Four pairs of aluminium jaws close together on four moulded parts, driven by one mechanism. The parts differ in thickness by up to 0.2 mm and mark easily, yet each must be held. Something soft is needed on every jaw.

The finger it goes on is flat, 17.5 mm long and 11.5 mm high. At the inner end a 2.2 mm radius leads up to a solid heel, which stands 3 mm proud of the finger. The soft face should lie level with the heel when nothing is gripped. The part touches an area of about 13 by 8.5 mm.

Force on each jaw runs from 3 N, when the air is off, to 22 N. It works indoors, near warm mouldings. With eight on every gripper that makes 48 a year, plus spares.

Closed-cell foam, 3 mm thick, fills the step up to the heel. A difference of 0.2 mm between parts is 0.1 mm on each of the two pads, about 3% of their thickness. Whether a thinner part is still gripped depends on how soft the foam is. With the air off, the four jaws of a side share 12 N. If three parts are thick and one is thin, the three take 4 N each, or 0.036 MPa, before the thin one is touched. The foam must give by clearly more than 0.1 mm under that, or the thin part stays loose. On a contact of 110 mm², 22 N presses with 0.2 MPa. How the foam keeps its thickness under that, and near warm parts, has to be tested, and so has its give at 4 N.

The pad is a plain rectangle, 15 by 10 mm, cut from sheet by laser, which needs no die for 48 pieces. The foam must be free of chlorine: neoprene and PVC give off hydrogen chloride under the laser. At 15 mm it ends 0.3 mm before the finger's inner radius and so lies flat. The 10 mm height leaves a narrow rim of finger above and below. Corners are rounded by 0.5 mm. It is glued on and can be peeled off and replaced.

The model, in OpenSCAD:

```openscad
// Jaw pad.

$fn = 96;

GRIP_L = 15;
GRIP_H = 10;
GRIP_T = 3;
GRIP_R = 0.5;

module grip_outline() {
    offset(r = GRIP_R)
        square([GRIP_L - 2 * GRIP_R, GRIP_H - 2 * GRIP_R], center = true);
}

linear_extrude(height = GRIP_T)
    grip_outline();
```
